This is the frame half of a cabinet hinge, screwed without a recess to the edge of a 20 mm frame whose front lies 3.2 mm behind the pin axis. It holds a 3.175 mm pin, 3.175 mm above its back face, at both ends of a barrel 63.5 mm long and 6.35 mm across; the middle 33.2 mm belongs to the door leaf, with 0.3 mm of end play. When shut, the door leaf's 1.52 mm plate lies in the same plane, 33.2 mm high and reaching 16.1 mm from the axis, with a central notch 12.6 mm high that starts 11.4 mm out. Wood screws with 7 mm, 90 degree heads enter flush from the back, allow 3 mm of height adjustment, then lock it. Loads are 78 N along the pin and 40 N away from the frame, in steamy rooms. We need 60,000 a year in bright chrome; our dies coin only round countersinks.

The plate must surround the door leaf within one thickness, so it is a frame around a window, blanked and curled from 1.52 mm C260 brass and chrome plated. The window is 34.6 mm high and reaches 17 mm from the axis, 0.9 mm beyond the door leaf.

Two 15 mm knuckles are curled to a 3.31 mm bore, which gives the pin 0.135 mm of play.

Two slots, 9 × 5.2 mm, give 3.8 mm of height travel. A 5.5 mm round hole locks it. Only 5.2 mm of plate remains beyond the window, so the hole sits partly in a tongue 10.4 mm wide that enters the door leaf's notch with 1.1 mm to spare on each side.

All three openings are countersunk to 7 mm on the back: the hole in the die, the slots with a chamfer cutter.

The narrow strip beside the window is the weak section. 78 × 20 / (1.52 × 5.2²/6) gives about 230 MPa, so the brass should be half-hard.

The part in CadQuery (millimetres):

```python
"""Large leaf."""

import cadquery as cq

THICK = 1.52  # the stock strip nearest to 1/16 inch
BARREL_D = 6.35
AXIS_Z = BARREL_D / 2
CURL_ANGLE = 298  # the seam lies in the corner between barrel and plate
HEIGHT = 63.5
KNUCKLE_L = 33.2  # the small leaf's
END_PLAY = 0.3
END_L = (HEIGHT - KNUCKLE_L - END_PLAY) / 2
CUT_R = 0.4  # corners of the window
EDGE_R = 0.3  # polished edges of plates and knuckles
LARGE_W = 22.2
CORNER_R = 3
WINDOW_W = 17
WINDOW_H = 34.6
THRUST_W = 1.5  # the window narrows to the knuckles under the barrel
TONGUE_X = -12.3
TONGUE_H = 10.4
TONGUE_R = 0.8
HOLE_X = -17.1
HOLE_D = 5.5
LARGE_SLOT_X = -11.9
LARGE_SLOT_Y = 24.4
LARGE_SLOT_L = 9
SLOT_W = 5.2
HEAD_D = 7  # the mouth of each countersink
SLOT_SINK = (HEAD_D - SLOT_W) / 2


def curled_knuckle(length, y):
    """The strip's end, curled up and over from x = 0."""
    strip = cq.Sketch().rect(length, THICK).vertices("<Y").fillet(EDGE_R)
    axis_y = AXIS_Z - THICK / 2
    return (
        cq.Workplane("YZ", origin=(0, y, THICK / 2))
        .placeSketch(strip)
        .revolve(CURL_ANGLE, (0, axis_y, 0), (-1, axis_y, 0))
    )


plate = (
    cq.Workplane("XY")
    .moveTo(-LARGE_W / 2, 0)
    .rect(LARGE_W, HEIGHT)
    .extrude(THICK)
    .pushPoints([(LARGE_SLOT_X, LARGE_SLOT_Y), (LARGE_SLOT_X, -LARGE_SLOT_Y)])
    .slot2D(LARGE_SLOT_L, SLOT_W, 90)
    .cutBlind(THICK)
    .faces("<Z")
    .edges("%CIRCLE")
    .chamfer(SLOT_SINK)  # countersinks on the back
    .edges("|Z and <X")
    .fillet(CORNER_R)
    .faces(">Z")
    .edges("<X")
    .fillet(EDGE_R)  # runs on round the corners to the barrel
    .faces("<Z")
    .workplane(origin=(HOLE_X, 0, 0))
    .cskHole(HOLE_D, HEAD_D, 90)
)

# the window, with the tongue left standing in it
tongue = (
    cq.Workplane("XY")
    .moveTo((TONGUE_X - WINDOW_W) / 2, 0)
    .rect(WINDOW_W + TONGUE_X, TONGUE_H)
    .extrude(THICK)
    .edges("|Z and >X")
    .fillet(TONGUE_R)
)
window = (
    cq.Workplane("XY")
    .moveTo(-(WINDOW_W + THRUST_W) / 2, 0)
    .rect(WINDOW_W - THRUST_W, WINDOW_H)
    .extrude(THICK)
    .cut(tongue)
    .edges("|Z and <X")
    .fillet(CUT_R)
)
thrust = (
    cq.Workplane("XY")
    .moveTo(-THRUST_W / 2, 0)
    .rect(THRUST_W, KNUCKLE_L + END_PLAY)
    .extrude(THICK)
)

leaf = (
    plate.cut(window)
    .cut(thrust)
    .union(curled_knuckle(END_L, (HEIGHT - END_L) / 2))
    .union(curled_knuckle(END_L, -(HEIGHT - END_L) / 2))
)

result = leaf
```
